The forks of a pallet truck are channels of 6 mm sheet, and a 20 mm pin through both walls carries the roller linkage. The sheet alone is too thin for it. Add what is needed, inside each wall: four places a truck, 800 a year.

From the pin's axis: the wall's lower edge is 16 mm down, the underside of the fork's top 51 mm up. From the fork's middle: the wall's inner face is at 74 mm, and the linkage's outermost washer at 61.5 mm.

Each wall takes 17.5 kN from the pin, almost all along the fork toward its tip. The pin is kept by one 4 x 30 mm spring pin across it, at the outer wall. A mechanic must be able to free that from below, as the fork is closed on top.

On 6 mm of sheet, 17.5 kN would bear at 146 MPa. A 12 mm plate welded inside the wall brings that down to 17,500/(18 x 20) = 49 MPa and still leaves 0.5 mm to the linkage. It is laser-cut S355, and its 20 mm hole is reamed in line with the fork after welding.

The force runs along the fork, so the plate is long, 92 mm, and only 39 mm high. Its lower edge stays 1 mm above the wall's. That step holds only a light bead, so the plate's share of the force, 17.5 x 12/18 = 11.7 kN, needs a 5 mm fillet up each end: 11,700/(2 x 27 x 3.5) = 62 MPa.

A 4 mm hole runs upright through the pin's hole for the spring pin. Above it the top edge has a notch, 31 mm over the lower edge. Punched on from below, the 30 mm pin comes out into the notch and drops away, as 35 mm is free under the fork's top. All four are cut alike, though only the outer ones get a spring pin.

The model, in CadQuery:

```python
"""Doubler. Only a fork's outer one takes a lock pin. Punched on from below, it falls out of the notch, which leaves 35 under the fork's top.

The origin is on the pin's axis, in the middle of the plate's thickness, 68 from the fork's middle; y runs along the fork and z up."""

import cadquery as cq

FORK_Z0 = 12
ROCKER_PIVOT = (625, 28)
DOUBLER_T = 12
PIN_D = 20
ROCKER_LOCK_L = 30


low = FORK_Z0 + 1 - ROCKER_PIVOT[1]
notch = low + ROCKER_LOCK_L + 1
doubler = (
    cq.Workplane("YZ")
    .polyline([(46, low), (46, 24), (22, 24), (8, notch), (-8, notch), (-22, 24), (-46, 24), (-46, low)])
    .close()
    .moveTo(0, 0)
    .circle(PIN_D / 2)
    .extrude(DOUBLER_T / 2, both=True)
)
doubler = doubler.edges("|X and (<Y or >Y)").fillet(6)
doubler = (
    doubler.edges("|X")
    .edges(cq.selectors.BoxSelector((-DOUBLER_T, -23, notch - 1), (DOUBLER_T, 23, 25)))
    .fillet(8)
)
lock_hole = cq.Workplane("XY", origin=(0, 0, low)).circle(4 / 2).extrude(notch - low)
doubler = doubler.cut(lock_hole)

result = doubler
```
